Design the side plate that carries one end of a gas spring's trunnion on a wheelchair's lifting frame. Two plates, one on each side, hold the spring's cup between them.

Zero is the trunnion axis, x forward, z up. The cup has a 10 mm steel pin on each side, which swings slowly in the plate without a bush. The plates hang on a 25 mm wide aluminium nose tube with 8.2 mm cross holes at (-80, -43) and (-35, -43). Washers set each plate's inner face 14.1 mm from the centre plane. The pins end 19.5 mm from it.

The cup's pins are one piece with it, so the plates have to come on from the sides. In a bump each plate takes 1,860 N forward and 1,375 N downward at the pin. Rain and road dirt reach it. Yearly need: 80.

The pin turns straight in the plate, in dirt, so I choose S355 steel, zinc plated, instead of aluminium. A 5 mm plate ends 19.1 mm from the centre plane and uses nearly the whole pin. The pressure there is 2,310 / (10 x 5) = 46 MPa.

The outline is the triangle between the three holes, widened by 11 mm all round. That leaves about 6 mm of steel beside the pin's hole and 7 mm beside the bolts. The plate also widens toward the bolts, as the bending grows: 45 mm from the pin it is about 40 mm wide and sees roughly 80 MPa.

The pin's hole is 10.2 mm and the bolt holes 8.2 mm. Laser cutting gives the outline. The holes are drilled with both plates of a chair in one jig, so that the pins don't bind.

The part in CadQuery (millimetres):

```python
"""Trunnion cheek. Bolts to the nose. Drawn flat: the trunnion axis is at the origin, x is forward, y is up, and the thickness runs along z."""

import cadquery as cq

CROSS_Z = 12
CHEEK_BOLTS = (245, 290)
LIFT_FOOT = (325, 55)
PIVOT_D = 10
PIN_PLAY = 0.2
FORK_T = 5
CHEEK_R = 11
CHEEK_HOLES = (PIVOT_D + PIN_PLAY, [(0, 0)]), (8.2, [(x - LIFT_FOOT[0], CROSS_Z - LIFT_FOOT[1]) for x in CHEEK_BOLTS])

centres = [p for _, places in CHEEK_HOLES for p in places]
cheek = cq.Workplane("XY").polyline(centres).close().offset2D(CHEEK_R).extrude(FORK_T)
for d, places in CHEEK_HOLES:
    cheek = cheek.faces(">Z").workplane(origin=(0, 0, 0)).pushPoints(places).hole(d)

result = cheek
```
